I need the plate that lets a scroll saw's table be clamped at any tilt from 0 to 45 degrees and shows the angle. Datum: the tilt axis, where it meets the front face of the fixed support. The plate slides on that face.

The level table's underside is 9 mm above the axis, with M4 threads 13 mm in front of the face, 60 and 73 mm to the left. The table's left side tilts down.

A fixed M6 stud stands 70 mm from the axis, 28 degrees left of straight down. It clamps the plate and should also stop the table at 45 degrees; a separate screw stops it level. A pointer on the same face, 35 degrees left of straight down, ends 52.5 mm from the axis.

Another part's flange leaves 3 mm in front of the face, with a spacer 85 mm from the axis. The clamp must hold 145 N at the stud. Dusty workshop, 12,000 a year.

Stamping suits a flat arc with a bent flange. I use DC01 steel, 2 mm thick, which leaves 1 mm of the 3 mm gap. It is blanked, pierced, bent and zinc plated.

The arc runs from 53 mm radius, just clear of the pointer, to 80 mm, 5 mm inside the spacer. The slot is 6.4 mm wide on a 70 mm radius, with 6.8 mm of metal left outside it. The stud has 0.2 mm of play to each side, worth 0.16 degrees at that radius, so I end the slot 0.16 degrees early and the table stops at 45. At the level end the slot runs about 2 degrees past the stud, so the separate screw does the stopping.

The top is bent forward with a 2 mm inside radius and takes two 4.5 mm holes for the table's screws. Ten ticks, 5 degrees apart, are coined in the face between 35 and 80 degrees, so that the fixed pointer reads 0 to 45.

CAD program (CadQuery, mm):

```python
"""Quadrant. Drawn from the front about the tilt axis. The far end of its slot stops the table at full tilt."""

from math import cos, radians, sin
import cadquery as cq

TABLE_Z = 175
TABLE_RIM = 13
TILT_Z, TILT = 153, 45
SUPPORT_X = 30
QUADRANT_T, QUADRANT_R, QUADRANT_IN, QUADRANT_OUT, SLOT_R, SLOT_W, LOCK_ANGLE = 2, 2, 53, 80, 70, 6.4, 28
QUADRANT_SCREWS, TICK_R, TICK = [(43, -73), (43, -60)], 59, (7, 0.6)
POINTER_ANGLE = 35
OVERTRAVEL = 2


def swung(r, angle):
    """The point at that radius and angle from straight down, toward the left."""
    return -r * sin(radians(angle)), -r * cos(radians(angle))


t, r, top = QUADRANT_T, QUADRANT_R, TABLE_Z - TABLE_RIM - TILT_Z
knee, play = top - t - r, 0.16
width = QUADRANT_OUT - QUADRANT_IN

# The flat band, with its lower end rounded
low = LOCK_ANGLE - 8
middle = (low + 90) / 2
band = (
    cq.Workplane("XY")
    .moveTo(-QUADRANT_IN, knee)
    .lineTo(-QUADRANT_OUT, knee)
    .lineTo(-QUADRANT_OUT, 0)
    .threePointArc(swung(QUADRANT_OUT, middle), swung(QUADRANT_OUT, low))
    .lineTo(*swung(QUADRANT_IN, low))
    .threePointArc(swung(QUADRANT_IN, middle), (-QUADRANT_IN, 0))
    .close()
    .extrude(t)
    .edges("|Z")
    .filter(lambda e: e.Center().y < -10)
    .fillet(3)
)

# The arc slot
slot_end = LOCK_ANGLE + TILT - play
slot_start = slot_end - TILT - OVERTRAVEL
slot_middle = (slot_start + slot_end) / 2
slot_in, slot_out = SLOT_R - SLOT_W / 2, SLOT_R + SLOT_W / 2
slot = (
    cq.Workplane("XY")
    .moveTo(*swung(slot_in, slot_start))
    .threePointArc(swung(slot_in, slot_middle), swung(slot_in, slot_end))
    .tangentArcPoint(swung(slot_out, slot_end), relative=False)
    .threePointArc(swung(slot_out, slot_middle), swung(slot_out, slot_start))
    .tangentArcPoint(swung(slot_in, slot_start), relative=False)
    .close()
    .extrude(t)
)

# The right-angled bend from the band up to the flange
s = sin(radians(45))
bend = (
    cq.Workplane("YZ", origin=(-QUADRANT_OUT, 0, 0))
    .moveTo(knee, 0)
    .threePointArc((knee + (r + t) * s, (r + t) * (1 - s)), (top, r + t))
    .lineTo(top - t, r + t)
    .threePointArc((knee + r * s, r + t - r * s), (knee, t))
    .close()
    .extrude(width)
)

# The flange and its screw holes
flange = (
    cq.Workplane("XZ", origin=(0, top, 0))
    .moveTo(-QUADRANT_OUT, t + r)
    .rect(width, 19 - t - r, centered=False)
    .extrude(t)
    .edges("|Y and >Z")
    .fillet(3)
)
screws = (
    cq.Workplane("XZ", origin=(0, top, 0))
    .pushPoints([(y, x - SUPPORT_X) for x, y in QUADRANT_SCREWS])
    .circle(4.5 / 2)
    .extrude(t)
)

# Tick marks, every 5 degrees
ticks = (
    cq.Workplane("XY", origin=(0, 0, t))
    .polarArray(TICK_R, 270 - POINTER_ANGLE - TILT, TILT, TILT // 5 + 1)
    .rect(*TICK)
    .extrude(0.2, both=True)
)

result = band.cut(slot).union(bend).union(flange).cut(screws).cut(ticks)
```
